A robot's shoulder joint needs a cover in two halves; this is the upper one. It turns with the shoulder bracket, while the arm's fork swings round it. It carries no load.

Datum: the shoulder's centre; +y toward the chest, z up. The bracket offers an M3 thread at (22, 62, 23), facing up. Its barrel round the x axis has a radius of 50 mm and ends at x = 38, and a ring of 46.5 mm radius on it reaches x = 44. Its arm toward the chest has corners at x = 40, z = ±23. The drive in it, 77 mm across, runs along x and sticks out in front.

The fork's inner faces are at x = 52 and −54.5, and its covers keep outside a radius of 57 mm. Toward the chest, the cover enters a round opening of 102 mm in a curved shell. The opening's edge lies between y = 69 and 81, deepest in front. The cover must end before y = 78, where fixed screw heads stand.

The lower half meets it at z = 0 and has a 2.4 mm hole for a tapping screw at (−5, −46).

200 a year, painted, for a dry hall.

Everything round this cover moves, so it is sized by gaps. The main body is half a barrel, 110 mm across and running from x = −52 to 50. That leaves 2 mm to the fork's covers, 2 mm to the fork behind and 2.5 mm in front. With a 2.2 mm wall it still clears the bracket's barrel by 2.8 mm; in the rounded end, the barrel's edge by 2.1 mm and the edge of its ring by 1.3 mm. The ends have 16 mm radii and an opening of 79 mm for the drive.

A flattened neck, 98 mm wide, runs toward the chest. It ends in a round rim, 9.2 mm thick, which runs from y = 66.8 to 76 and is as open inside as the neck. A rim of 2.2 mm that ends at y = 69 is short of the 102 mm opening: the slit between them grows from about 2 mm to 12 mm in front, enough for a fingertip. Merely moved out, it would let the neck's flat sides into the opening, with 13 mm beside them and corners that pinch a finger as they turn. The thick rim leaves a slit of about 5 mm at most, and 2 mm to the screw heads.

The neck is also tight inside. The corner of the bracket's arm lies 46.6 mm from the neck's axis and a 2.2 mm wall 46.8 mm; those 0.2 mm are less than a print's scatter of about 0.3 mm. Behind x = 35 the neck's inside is therefore cut 0.6 mm deeper, which leaves 1.6 mm of wall and a gap of 0.8 mm.

The same rim and cut are asked of the lower half's designer. With a short rim there, the 12 mm slit stays on that side, and this rim ends at the seam in a step that can pinch.

One M3 screw holds it to the bracket, through a boss in the neck. That point is far from the outer side, so a tapping screw at y = −46 ties the two halves together there. Both heads are sunk.

It is printed in PA12 and painted; 200 a year don't justify a mould. A shallow groove rings the front edge.

The part in CadQuery (millimetres):

```python
"""Upper shoulder shell."""

import cadquery as cq

SEAM = 0.5
WALL = 2.2  # of the shells
SEAT = 3  # plastic under a shell screw's head
CLEAR = 3.4  # for M3
BODY_D = 70 + 7  # of the joint module: its motor and the housing round it
SHOULDER_FACE = 70
SHOULDER_HALF = 23
YOKE_FACE = 52
SHOULDER_R = 55
SHOULDER_NECK = 98  # where the shoulder leaves the chest
SHOULDER_RIM = 66.8, 76  # the neck's round rim, along y: it fills the chest's opening
NECK_RELIEF = 35, 0.6  # behind this x the neck is cut deeper inside, to clear the bracket's arm
SHOULDER_GROOVE = -44, 52.9, 0.7  # a ring round its front edge: place, radius, depth
SHOULDER_TIE = -5, -46, 0  # where the two shells are screwed together
SHOULDER_POST = 22, SHOULDER_FACE - 8, SHOULDER_HALF


def block(x, y, z):
    """A box between pairs of coordinates."""
    return cq.Workplane("XY", origin=(x[0], y[0], z[0])).box(x[1] - x[0], y[1] - y[0], z[1] - z[0], centered=False)


def upright(at, d, length, lift=0):
    """A cylinder up from a point."""
    return cq.Workplane("XY", origin=(at[0], at[1], at[2] + lift)).circle(d / 2).extrude(length)


def drum(wall):
    """The rounded body about x."""
    return (
        cq.Workplane("YZ", origin=(-YOKE_FACE + wall, 0, 0))
        .circle(SHOULDER_R - wall)
        .extrude(2 * YOKE_FACE - 2 - 2 * wall)
        .edges("%CIRCLE")
        .fillet(16 - wall)
    )


def neck(d, start, end):
    """A cylinder along y."""
    return cq.Workplane("XZ", origin=(-0.5, start, 0)).circle(d / 2).extrude(start - end)


groove = (
    cq.Workplane("XY")
    .moveTo(SHOULDER_GROOVE[0], SHOULDER_GROOVE[1])
    .circle(SHOULDER_GROOVE[2])
    .revolve(360, (0, 0, 0), (1, 0, 0))
)
outer = (
    drum(0)
    .cut(groove)
    .union(neck(SHOULDER_NECK, 0, SHOULDER_RIM[1]).intersect(block((-60, 60), (0, 100), (-38, 38))))
    .union(neck(SHOULDER_NECK, *SHOULDER_RIM))
)

inside = WALL - 38, 38 - WALL
room = (
    drum(WALL)
    .union(
        neck(SHOULDER_NECK - 2 * WALL, 0, SHOULDER_RIM[1] + WALL)
        .intersect(block((-60, 60), (0, 100), inside))
    )
    .union(
        neck(SHOULDER_NECK - 2 * (WALL - NECK_RELIEF[1]), 0, SHOULDER_RIM[1] + WALL)
        .intersect(block((NECK_RELIEF[0], 60), (0, 100), inside))
    )
    .cut(upright(SHOULDER_POST, 9.4, 200))
    .cut(upright(SHOULDER_TIE, 9, 120, -60))
)

half = (
    outer
    .intersect(block((-1000, 1000), (-1000, 1000), (SEAM / 2, 1000)))
    .cut(room)
    .cut(cq.Workplane("YZ", origin=(-60, 0, 0)).circle(BODY_D / 2 + 1).extrude(120))
    .cut(upright(SHOULDER_POST, CLEAR, SEAT + 2, -1))
    .cut(upright(SHOULDER_POST, 6.2, 200, SEAT))
    .cut(upright(SHOULDER_TIE, CLEAR, 4))
    .cut(upright(SHOULDER_TIE, 6.2, 60, SEAT))
)

result = half
```
